- Passes a thumb's push from a button cap down to a lock pin inside a hub.
- Datum: the hub's top face; heights along the stem's axis.
- Guide: a 5.0 mm bore from 0 to −6 mm.
- Cap: underside at +10.5 mm, with a 4.87 mm socket 3.5 mm deep that must grip the stem.
- Lock pin: a hardened 2.5 mm dowel, 16 mm long, across the stem at −29 mm. The stem must hold it firmly.
- Below the guide the stem runs in a 5.6 mm wide gap in a moving block, free down to −56 mm.
- Motion: 5.5 mm down and back, against a spring of about 4 to 7 N. The hub's walls take the lock pin's side load.
- Runs dry, exposed to sweat.
- 1,600 pieces a year.

Nothing here needs a shoulder, so the stem is a plain rod of 303 stainless, which stands sweat and machines well. It is sawn from 5 mm bright bar and ground to 4.95 mm. That leaves 0.05 mm in the guide, enough to slide dry and little enough to stay upright over only 6 mm of bore. The same diameter is a press fit in the cap's 4.87 mm socket.

The length is 46 mm. The top reaches the bottom of the cap's socket at +14 mm, and the foot ends at −32 mm, 3 mm below the lock pin's axis. That keeps 1.75 mm of metal under the pin.

The cross hole is 2.48 mm, so the 2.5 mm dowel is pressed in and stays central. That is a heavy fit for so small a pin: the 303 round the hole yields a little and grips it firmly, so the stem must be backed while the pin is pressed in. Both ends have a 0.3 mm chamfer, to start in guide and cap.

The model, in CadQuery:

```python
"""Button stem. z runs up from its foot, which lies 32 mm below the hub's top face.
The heights in LOCK_PIN, STEM_FOOT and BUTTON_TOP count from the hub's pivot, 61 mm below that face."""

import cadquery as cq

LEAD_IN = 0.3
PIN_GRIP = 0.02
LOCK_PIN = (-16, 32)
LOCK_PIN_D = 2.5
STEM_D = 4.95
STEM_FOOT = 29
BUTTON_TOP = 76.5
CAP_WALL = 1.5

STEM_TOP = BUTTON_TOP - CAP_WALL

stem = (
    cq.Workplane("XY")
    .circle(STEM_D / 2)
    .extrude(STEM_TOP - STEM_FOOT)
    .edges("%CIRCLE")
    .chamfer(LEAD_IN)
)
pin_bore = (
    cq.Workplane("XZ", origin=(0, STEM_D, LOCK_PIN[1] - STEM_FOOT))
    .circle((LOCK_PIN_D - PIN_GRIP) / 2)
    .extrude(2 * STEM_D)
)

result = stem.cut(pin_bore)
```
